- Body of an electric kettle; holds 1.7 L of boiling water and carries every other jug part. Rounded, cream outside.
- Datum: table and axis.
- Floor: a stainless skirt 164.8 mm across fits inside the lower edge, 54 mm up, and is welded. The floor's rim is 60 mm up; its dish below that holds 0.13 L.
- Mouth: top face 207 mm up. A steel rim passes through with an 80 mm tube, and its 91.2 mm skirt rests on the shoulder.
- Spout side: 28 mm hole, centre 174 mm up, lower edge 161 mm up, with a 3.4 mm notch on its edge at one side for the filter's key. Hot water, 4% larger, stays below it.
- Handle side: upright round-ended gauge slot, 83 × 15 mm, centre 136.5 mm up; welded brackets 82.5 and 193.5 mm up, each loaded with 26 N.
- Mass: at most 360 g.
- 200,000 a year.

Boiling water and a welded floor ask for stainless steel. I take 304 sheet of 0.6 mm, which gives about 320 g; 1 mm would come to about 530 g.

From 166 mm at the waist the wall first curves inward on a 210 mm radius, then sweeps up to a 92 mm top on a 120 mm radius. A rolled sheet can't follow both curves. The shell is drawn in four stages instead, which the volume pays for, and since it opens steadily toward the waist the punch can withdraw. With this shape 1.7 L stands 145 mm above the table cold and 151 mm hot, 10 mm under the spout hole.

The shoulder has a 3 mm radius on which the rim's skirt can rest, and the mouth is 80.8 mm, 0.4 mm clear of the rim's tube on each side. Mouth, spout hole, notch and slot are pierced after drawing, so that they stay true. The outside is painted after welding.

CAD program (CadQuery, mm):

```python
"""Shell."""

from math import copysign, sqrt, tan
import cadquery as cq

SHELL_T, WAIST_R, WAIST_Z, TOP_Z, MOUTH_R = 0.6, 83, 54, 207, 40.4
SHELL = [(WAIST_R, WAIST_Z, 0), (WAIST_R, 102, 210), (48.9, 185, 120), (46, TOP_Z, 3), (0, TOP_Z, 0)]
POUR_Z = 174
POUR_D = 28
NOTCH_D = 3.4
GAUGE_Z = 136.5
GAUGE_L = 81
GAUGE_W = 13
SPIGOT_T = 1


def beside(line, gap):
    """The same line of corners, moved to its left."""
    points = [cq.Vector(u, v) for u, v, _ in line]
    normals = [cq.Vector(a.y - b.y, b.x - a.x).normalized() for a, b in zip(points, points[1:])]
    moved = []
    for p, (_, _, radius), a, b in zip(points, line, normals[:1] + normals, normals + normals[-1:]):
        q = p + (a + b) * (gap / (1 + a.dot(b)))
        moved.append((q.x, q.y, radius and max(radius - gap * copysign(1, a.cross(b).z), 0)))
    return moved


def wall(line, thick):
    return line + beside(line, thick)[::-1]


def turned(corners):
    """The closed line of corners, each rounded to its radius, revolved about Z."""
    points = [cq.Vector(u, v) for u, v, _ in corners]
    profile = cq.Workplane("YZ").moveTo(points[0].x, points[0].y)
    for before, p, after, (_, _, radius) in zip(points, points[1:], points[2:] + points[:1], corners[1:]):
        a, b = (p - before).normalized(), (after - p).normalized()
        reach = radius * tan(a.getAngle(b) / 2) if radius else 0
        start, end = p - a * reach, p + b * reach
        profile = profile.lineTo(start.x, start.y)
        if radius:
            profile = profile.tangentArcPoint((end.x, end.y), relative=False)
    return profile.close().revolve(360, (0, 0, 0), (0, 1, 0))


def on_neck(z):
    """A plane on the outer face of the shell's hollow curve: z along the normal, x up the wall."""
    radius = SHELL[2][2]
    center_x, center_z, _ = beside(SHELL, -radius)[2]
    x = center_x - sqrt(radius**2 - (center_z - z) ** 2)
    normal = cq.Vector(center_x - x, 0, center_z - z).normalized()
    return cq.Plane(origin=(x, 0, z), xDir=normal.cross(cq.Vector(0, 1, 0)), normal=normal)


POUR = on_neck(POUR_Z)
KEY = (0, POUR_D / 2)

mouth = cq.Workplane("XY", origin=(0, 0, TOP_Z)).circle(MOUTH_R).extrude(2, both=True)
pour = cq.Workplane(POUR).circle(POUR_D / 2).extrude(6, both=True)
notch = cq.Workplane(POUR).moveTo(*KEY).circle(NOTCH_D / 2).extrude(6, both=True)

# The gauge's outline, drawn out through the wall behind the handle
gauge = (
    cq.Workplane("YZ", origin=(-40, 0, GAUGE_Z))
    .slot2D(GAUGE_L + 2 * SPIGOT_T, GAUGE_W + 2 * SPIGOT_T, 90)
    .extrude(-50)
)

result = turned(wall(SHELL, SHELL_T)).cut(mouth).cut(pour).cut(notch).cut(gauge)
```
